- Closes the underside of a robot's cast base, to keep dust and fingers from the wiring inside (IP50).
- Opening: round, 316 mm across, in a flat face 13 mm above the floor. This face is left as cast.
- Six M4 threads in that face on a 328 mm circle.
- The base's four feet leave a free circle of 346 mm.
- It carries no load; the robot's weight goes through the feet.
- It is fitted before the robot is set down and seldom comes off. Dry workshop floor, some dust and spatter.
- 500 a year, as cheap as possible.

With no load and a flat face to lie on, a plain disc is enough. It is laser cut from 1.21 mm DC01 sheet and painted against rust. There are no bends and no tooling, which is the cheapest way at 500 a year.

The disc is 340 mm across. It laps the 316 mm opening by 12 mm all round and stays 3 mm clear of the feet. Six 4.5 mm holes sit 6 mm in from the edge and match the base's threads, so the rim is held down about every 170 mm.

Plate and M4 cap heads together stand 5.2 mm below the face, well within the 13 mm to the floor. The bare joint does not surely keep dust out to IP50: the face is as cast, and the screws can't draw the sheet into hollows between them. So a 3 mm bead of neutral-cure silicone sealant must go all round the rim, between the opening and the screws, when the plate is fitted. The plate seldom comes off, so it needs no cut gasket, and the disc stays as drawn.

The part in build123d (millimetres):

```python
"""Floor plate."""

from functools import cache
from build123d import *

CLEARANCE = {3: 3.4, 4: 4.5, 5: 5.5, 6: 6.6, 8: 9, 10: 11, 16: 18}
FLOOR_PLATE, FLOOR_T, FLOOR_RIM = 340, 1.21, 6
COVER_T = 1.9
COVER_RIM = 7
CUT = Mode.SUBTRACT


def round_cover(d, t=COVER_T, rim=COVER_RIM):
    with BuildPart() as cover:
        with BuildSketch():
            Circle(d / 2)
            with PolarLocations(d / 2 - rim, 6):
                Circle(CLEARANCE[4] / 2, mode=CUT)
        extrude(amount=t)
    return cover.part


@cache
def make_floor_plate():
    return round_cover(FLOOR_PLATE, FLOOR_T, FLOOR_RIM)


result = make_floor_plate()
```
